- Datum: top of a nylon socket floor, on the socket's axis; up is toward the limb.
- Job: holds a prosthetic socket down on the leg, and guides the pin of the wearer's liner into its lock.
- Below: the floor is 11 mm thick, in a round recess of 56.4 mm. Under it a metal dome has four M6 threads on a 24 mm square. Each screw pulls with 5 kN.
- A hardened steel shuttle slides in a 14.5 mm groove of the floor. It must be kept in, and it passes the pin's pull up to this part.
- Pin: 7 mm across, 25 mm long, serrated. It comes down by feel, up to 2 mm off the axis.
- Above: a soft liner's floor is glued on from 48 mm diameter outward; a pad covers the middle, so nothing may stand proud.
- The wearer's weight, 1000 N, may rest on it. 200 a year.

Nylon creeps under small washers: 5 kN on a 12 mm washer would be about 60 MPa. One plate over the whole recess spreads 20 kN over some 1,500 mm², groove and holes taken off, at 13 MPa. So it is 56 mm across, with a 1.5 mm chamfer below to clear the recess's corner.

It is 6 mm thick, which sinks the countersunk heads and leaves 2.5 mm of plain hole under them. The countersinks end at 23.8 mm from the axis, just inside the liner's glued floor.

The pin meets a funnel 12 mm wide that leads at 45 degrees into a 7.5 mm guide. The plate's flat underside closes the groove, and the shuttle bears on it.

I turn it from 7075 bar and drill the four holes in a jig. Hard anodising resists wear from the steel pin and shuttle.

CAD program (OpenSCAD, mm):

```openscad
// Anchor plate.

$fn = 96;

EDGE = 0.5;
ANCHOR_D = 56;
ANCHOR_T = 6;
ANCHOR_EDGE = 1.5;
ANCHOR_SQUARE = 24;
ANCHOR_HOLE = 6.6;
ANCHOR_SINK = 13.6;
PIN_BORE = 7.5;
PIN_FUNNEL = 12;

eps = 0.01;

ANCHOR_HOLES = [for (p = [[1, 1], [-1, 1], [-1, -1], [1, -1]]) p * ANCHOR_SQUARE / 2];

r = ANCHOR_D / 2;
bore = PIN_BORE / 2;
funnel = PIN_FUNNEL / 2;

// A through hole with a 90 degree countersink, its mouth at z = 0.
module countersink_hole(hole_r, sink_r, depth) {
    sink = sink_r - hole_r;
    rotate_extrude()
        polygon([
            [0, -depth - eps],
            [hole_r, -depth - eps],
            [hole_r, -sink],
            [sink_r + eps, eps],
            [0, eps]
        ]);
}

difference() {
    // A turned piece's half section, from [radius, z] corners.
    rotate_extrude()
        polygon([
            [bore, 0],
            [r - ANCHOR_EDGE, 0],
            [r, ANCHOR_EDGE],
            [r, ANCHOR_T - EDGE],
            [r - EDGE, ANCHOR_T],
            [funnel, ANCHOR_T],
            [bore, ANCHOR_T - funnel + bore]
        ]);

    for (p = ANCHOR_HOLES)
        translate([p.x, p.y, ANCHOR_T])
            countersink_hole(ANCHOR_HOLE / 2, ANCHOR_SINK / 2, ANCHOR_T);
}
```
